The robot's tail shell is 3 mm ABS and ends in a level top edge, 585 mm above ground. The rear deck closes on it through a soft sponge strip, 10 mm wide and 8 mm high, squeezed to 5.6 mm. The strip lies 1 to 11 mm inside the shell's outer skin, so most of it now hangs over nothing. Give it a seat.

With y = 0 at the rear axle and x from the centreline, the skin runs across the back at y = −158. It turns at (±172, −158) with a radius of 130, then at (±308, −15) with a radius of 220, and heads for (±368, 470). The shell ends at y = 23.5. Cables and a display use the room further inside, so keep within 20 mm of the skin. It sees −25 to 55 °C and rain; 100 a year.

The shell's edge gives the sponge only 2 mm, so I widen it from inside with a flat strip that follows the same curve.

It is cut from 5 mm ABS sheet on a CNC router; a laser would melt the edge and give off toxic fumes, hydrogen cyanide among them. As the shell's own plastic, it grows with the shell in the heat and bonds well to it.

The outer edge keeps 3.1 mm inside the skin: the wall plus 0.1 mm for adhesive. The inner edge lies 13 mm inside, so wall and strip together carry the whole sponge, with 2 mm to spare. The top is level with the shell's edge at 585 mm, since a step there would leak. Its 5 mm thickness is also the height of the bonded joint.

The piece runs round the back in one length and ends with the shell at y = 23.5, so the only breaks in the seat are at the shell's own seams.

CAD program (CadQuery, mm):

```python
"""Tail ledge."""

import cadquery as cq

WALL = 3
BAND_TOP = 590
HULL_TOP, HULL_GAP = BAND_TOP - 5, 1.5  # the shell's top edge, on which the sponge lies; the gap at the shell's seam takes 1 mm of growth at 55 C
WAIST_Y = 470
TAIL_SEAM = 25
TAIL_Y = -158
TAIL_CORNERS = [(172, TAIL_Y, 130), (308, -15, 220)]  # x, y, radius

LEDGE_T = 5
LEDGE_IN = 13
LEDGE_Z = HULL_TOP - LEDGE_T


def band(inset):
    """The plan from the tail to the waist, drawn in by inset."""
    right = [(x, y) for x, y, _ in TAIL_CORNERS] + [(368, WAIST_Y)]
    left = [(-x, y) for x, y in reversed(right)]
    body = (
        cq.Workplane("XY", origin=(0, 0, LEDGE_Z))
        .polyline(right + left)
        .close()
        .offset2D(-inset)
        .extrude(LEDGE_T)
    )
    for x, y, radius in TAIL_CORNERS:
        for side in (1, -1):
            corner = cq.selectors.NearestToPointSelector((side * x, y, LEDGE_Z + LEDGE_T / 2))
            body = body.edges("|Z").edges(corner).fillet(radius - inset)
    return body


y0 = TAIL_Y
y1 = TAIL_SEAM - HULL_GAP
x0 = -400

# A flat strip that follows the plan between two insets, up to the seam
tail = cq.Workplane("XY", origin=(x0, y0, LEDGE_Z)).box(
    -2 * x0, y1 - y0, LEDGE_T, centered=False
)
result = band(WALL + 0.1).cut(band(LEDGE_IN)).intersect(tail)
```
